- Two side plates, each 3.04 mm of aluminium, carry the axle of a rope sheave. This part thickens each plate round the axle, on its outer face.
- Datum: the axle is at (0, 0), x toward the lift's screw, z up.
- The axle is an M8 button screw, with a head 14 across.
- An M5 bolt at (32.6, 27.3) holds the sleeve that keeps the rope in its groove, and clamps this part too.
- The side plate reaches from x -19 and up to z 38. To the right of x 13 its lower edge is at z 2.
- The axle carries 470 N at worst, half on each side.
- Indoor use; 40 a year.

Two bolts already pass through the side plate here, so a flat piece held by both needs no fixing of its own and cannot turn. I cut it by laser from 2.28 mm 5052 and tumble it to take the sharp edges off.

With the side plate it makes 5.3 mm under the axle. Shared over both, the bearing pressure falls from 235/(8 × 3.04) = 9.7 MPa to 5.5. But this part hangs on the axle itself and one bolt off to the side, so it takes its share only by friction, while the screws are tight. If they slacken, the side plate bears the 9.7 MPa alone. Both are low, so this is added margin at the hole that is loaded on every lift, and not a rescue.

The outline follows the side plate and stays inside it: 20 mm wide round the axle, which leaves room for the 14 mm head, then a strip 22 high past the second bolt to x 54. The clearance holes are 8.4 and 5.5 mm. The shape is flat and the same on both faces, so one part serves either side.

The part in OpenSCAD (millimetres):

```openscad
// Head doubler, drawn flat: the brief's z runs along y here, and the axle is at (-83.03, 1232).

$fn = 96;
eps = 0.01;

CLEAR_5 = 5.5;
CLEAR_8 = 8.4;
PROFILE = 20;
UPRIGHT_X = -133;
CARRIAGE = [7.94, 180, 96];
CARRIAGE_X = UPRIGHT_X + PROFILE / 2;
SHEAVE_D = 72;
SHEAVE_Z = 1232;
ROPE_X = CARRIAGE_X + CARRIAGE[0] / 2;
SHEAVE_X = ROPE_X + SHEAVE_D / 2;
// thickness, right-hand end, and the strip's lower and upper edge
DOUBLER_T = 2.28;
DOUBLER_END = -29;
DOUBLER_Z = [1246, 1268];
// a sleeve 1 off the sheave's rim keeps the rope in
KEEPER_R = SHEAVE_D / 2 + 6.5;
KEEPER_ANGLE = 40;
KEEPER = [SHEAVE_X + KEEPER_R * cos(KEEPER_ANGLE), SHEAVE_Z + KEEPER_R * sin(KEEPER_ANGLE)];

function xy(p) = [p[0], p[1]];
function unit(v) = v / norm(v);

// The arc of radius r that rounds corner b between its neighbours a and c.
function corner(a, b, c, r) =
    let (
        u = unit(a - b),
        v = unit(c - b),
        half = acos(u * v) / 2,
        centre = b + unit(u + v) * r / sin(half),
        start = b + u * r / tan(half) - centre,
        from = atan2(start[1], start[0]),
        turn = sign(u[1] * v[0] - u[0] * v[1]) * (180 - 2 * half),
        steps = ceil($fn * abs(turn) / 360)
    )
    [for (i = [0 : steps]) centre + r * [cos(from + turn * i / steps), sin(from + turn * i / steps)]];

// A polygon through corners [u, v, radius].
module outline(points) {
    n = len(points);
    polygon([
        for (i = [0 : n - 1])
            each corner(xy(points[(i + n - 1) % n]), xy(points[i]), xy(points[(i + 1) % n]), points[i][2])
    ]);
}

module drill(point, d, depth) {
    translate([point[0], point[1], -eps])
        cylinder(d = d, h = depth + 2 * eps);
}

module doubler() {
    x = SHEAVE_X;
    z = SHEAVE_Z;
    low = DOUBLER_Z[0];
    top = DOUBLER_Z[1];

    difference() {
        linear_extrude(DOUBLER_T)
            outline([
                [x - 10, z - 10, 6],
                [x + 10, z - 10, 6],
                [x + 16, low, 5],
                [DOUBLER_END, low, 3],
                [DOUBLER_END, top, 3],
                [x + 6, top, 6],
                [x - 10, z + 6, 6]
            ]);
        drill(KEEPER, CLEAR_5, DOUBLER_T);
        drill([x, z], CLEAR_8, DOUBLER_T);
    }
}

doubler();
```
